Please design the rear cross member of a countertop grill's base frame. It joins two lengthwise rails and carries the machine's two rear feet.

Datum: the counter, midway between the rails. The rails are 38.1 mm square stainless tube, their inner faces at 253.9 mm left and right, their undersides 30 mm and tops 68.1 mm above the counter. Their rear ends are flush with your member's rear face. The feet are bought, 30 mm high, with M6 studs 10 mm long. They stand 228 mm left and right, on the member's centreline.

Allow 1,000 N on either foot when the counter is uneven. The area is washed and greasy. We need 200 a year.

The feet decide this piece more than bending does. A foot stands only 26 mm from the rail, so 1,000 N gives 26 N m, about 4 MPa in a 38.1 mm square tube with a heavy wall. What needs the wall is the thread. An M6 stud in 6.35 mm has six turns, where a 3.2 mm wall would give three. So I take square tube 38.1 × 6.35 in 304, which needs no welded-in nuts and stands flush with the rails above and below.

It is sawn square to 507.8 mm, the full distance between the rails, and welded to them. The two M6 holes go through the lower wall, and the 10 mm studs end freely inside the tube. The upper wall has no holes: nothing is fastened there, and any opening would let wash water and grease into a tube that can't drain, since the studs plug the lower holes and the rails close the ends. The M6 holes vent the tube during welding, before the feet go in.

The part in FreeCAD (millimetres):

```python
"""Cross tube.

The origin lies on the counter midway between the rails, 554 in front of the tube's rear face: x to the right, y to the rear, z up.
"""

import FreeCAD as App
import Part
from FreeCAD import Vector

SIDES = (-1, 1)
TUBE, TUBE_R = 38.1, 4
TAPPED_WALL, FOOT_STUD = 6.35, (6, 10)  # tubes that take screws have the heavier wall
FRAME_X = 292
FRAME_REAR = 554
FOOT_H = 30
INNER_X = FRAME_X - TUBE
BASE_Z = FOOT_H + TUBE / 2
PORTAL_Y = FRAME_REAR - TUBE / 2
REAR_FOOT_X = 228

FEET = [(s * REAR_FOOT_X, PORTAL_Y) for s in SIDES]


def bar(span, y, z, size):
    """A square bar along x, centred on y and z."""
    corner = Vector(span[0], y - size / 2, z - size / 2)
    return Part.makeBox(span[1] - span[0], size, size, corner)


def frame_tube(span, y, z, wall, size=TUBE, r=TUBE_R):
    outer = bar(span, y, z, size)
    outer = outer.makeFillet(r, [e for e in outer.Edges if e.BoundBox.XLength > size])
    return outer.cut(bar(span, y, z, size - 2 * wall))


tube = frame_tube((-INNER_X, INNER_X), PORTAL_Y, BASE_Z, TAPPED_WALL)
d, depth = FOOT_STUD
bores = [Part.makeCylinder(d / 2, depth, Vector(x, y, FOOT_H)) for x, y in FEET]

result = tube.cut(bores)
Part.show(result)
```
